In a robot finger, a small aluminium ear behind each outer joint holds either a steel link or the hook of a return spring. Design the pin that carries them. It is used nine times per hand, so 1,800 a year.

The ear is 4.9 wide, with a 2.1 slot in the middle and a 1.4 cheek on each side. You may choose the holes in the cheeks, but our smallest reamer is 2 mm. The link is 1.8 thick with a 2 mm H7 eye; the spring hook is 2 mm inside.

A fork swings past the ear with only 0.25 clearance on each side, so nothing may stand out. The link pulls with up to 70 N and turns on the pin a million times, with grease from assembly only. The joint is never taken apart. No adhesive, please: it would creep into the eye.

Nothing may project and no adhesive is allowed, so the pin is held by a press fit and a flush rivet.

One end has a 2.01 seat, 1.3 long, tight in the first cheek's 2 mm hole. The journal is 1.97 and gives the link 0.03 clearance. It ends in a shoulder against the inside of the second cheek. From there a 1.5 mm end passes through and is spread to 2.2 in a countersink. Shoulder and rivet head clamp that cheek alone, so riveting cannot squeeze the slot shut on the link.

The thin end is the weakest section: 35 N on 1.77 mm² is 20 MPa. Wear decides the material instead. 16MnCr5 can be case-hardened on the journal and its rivet end kept free of carbon and annealed; a through-hardened pin would crack when riveted. The pin is turned from bar, copper-plated on its thin end to keep carbon out, case-hardened and ground. The quench hardens so thin an end even without added carbon, so it is annealed by induction, with the journal held in a cooled copper collet, before it is riveted in place.

CAD program (CadQuery, mm):

```python
"""Anchor pin, as riveted in place. It is turned with a plain 1.5 mm end, about 0.2 longer than drawn, which fills the countersink."""

import cadquery as cq

PIN_RUN_D, PIN_SEAT_D = 1.97, 2.01  # a pin's journal, and its seat, which is tight in the first cheek
RIVET_D, RIVET_HEAD_D, PIN_CHAMFER = 1.5, 2.2, 0.1  # the pin's shoulder stops on the far cheek, and its soft end is riveted flush there
SLOT_W = 2.1
HEAD_W = 4.9  # HEAD_W is the ear's width
END_PLAY = 0.1

cheek = (HEAD_W - SLOT_W) / 2


def pin_body():
    """Seat and journal, from z = 0 down to the shoulder."""
    journal = (
        cq.Workplane("XY")
        .circle(PIN_RUN_D / 2)
        .extrude(-(HEAD_W - cheek))
        .faces("<Z")
        .edges()
        .chamfer(PIN_CHAMFER)
    )
    seat = cq.Workplane("XY").circle(PIN_SEAT_D / 2).extrude(-(cheek - END_PLAY))
    return journal.union(seat)


head_h = (RIVET_HEAD_D - RIVET_D) / 2

rivet = (
    cq.Workplane("XZ")
    .polyline([
        (0, -HEAD_W),
        (RIVET_HEAD_D / 2, -HEAD_W),
        (RIVET_D / 2, -HEAD_W + head_h),
        (RIVET_D / 2, -HEAD_W + cheek),
        (0, -HEAD_W + cheek),
    ])
    .close()
    .revolve(360, (0, 0, 0), (0, 1, 0))
)

result = pin_body().union(rivet)
```
